We clamp a wheel's fixed axle from below, into a slot in an aluminium carrier. You are designing the lower half of that clamp.

Datum is the axle's centre, in the middle of the carrier's 30 mm width. The axle is 15 mm round with flats 13 mm apart, so its lower flat lies 6.5 mm down and about 7.4 mm wide. The carrier's face lies 6 mm down, and has two M6 threads 15 mm ahead of and behind the axle.

The axle must neither turn under 7.5 N m of motor torque nor rock under a wheel moment of 9 N m. The clamp dips into a floor notch that ends 27 mm ahead and behind. The turning hub is 2 mm outboard of the carrier. Damp air. 400 a year.

The axle stands 0.5 mm proud of the carrier, so a flat bar bears on the axle alone and all the screw force goes into the grip.

With 4 kN in each screw, the 7.4 mm flat resists 8,000 × 7.4/6 = 9.9 N m before one edge lifts, against 7.5 N m asked. Along the 30 mm clamp the same force resists 40 N m, against 9.

The bar bends between its screws: 4,000 × 13.1 mm over a section modulus of 30 × 8²/6 = 320 mm³ gives 164 MPa. Mild steel yields at 235, so 8 mm is enough, provided that the screws are tightened to a set torque: 0.2 × 6 mm × 4 kN = 4.8 N m, on top of what it takes to run them in. The 10 N m that is usual for an M6 would give 8.3 kN and 340 MPa, and bend the bar for good.

I saw it from bright flat bar, 46 mm long, which leaves 4 mm to each end of the notch. It gets two 6.6 mm holes and zinc plating.

The part in CadQuery (millimetres):

```python
"""Axle cap. x runs along the axle, and z = 0 is the bar's upper face, 6.5 below the axle's centre."""

import cadquery as cq

CLEAR = {3: 3.4, 4: 4.5, 5: 5.5, 6: 6.6, 8: 9}  # clearance holes
CARRIER_T = 30
CLAMP_W = 46
CLAMP_SCREW_Y = 15
CAP_T = 8

CLAMP_SCREWS = [(0, -CLAMP_SCREW_Y), (0, CLAMP_SCREW_Y)]

cap = (
    cq.Workplane("XY")
    .box(CARRIER_T, CLAMP_W, CAP_T, centered=(True, True, False))
    .translate((0, 0, -CAP_T))
    .faces(">Z")
    .workplane(origin=(0, 0, 0))
    .pushPoints(CLAMP_SCREWS)
    .hole(CLEAR[6])
)

result = cap
```
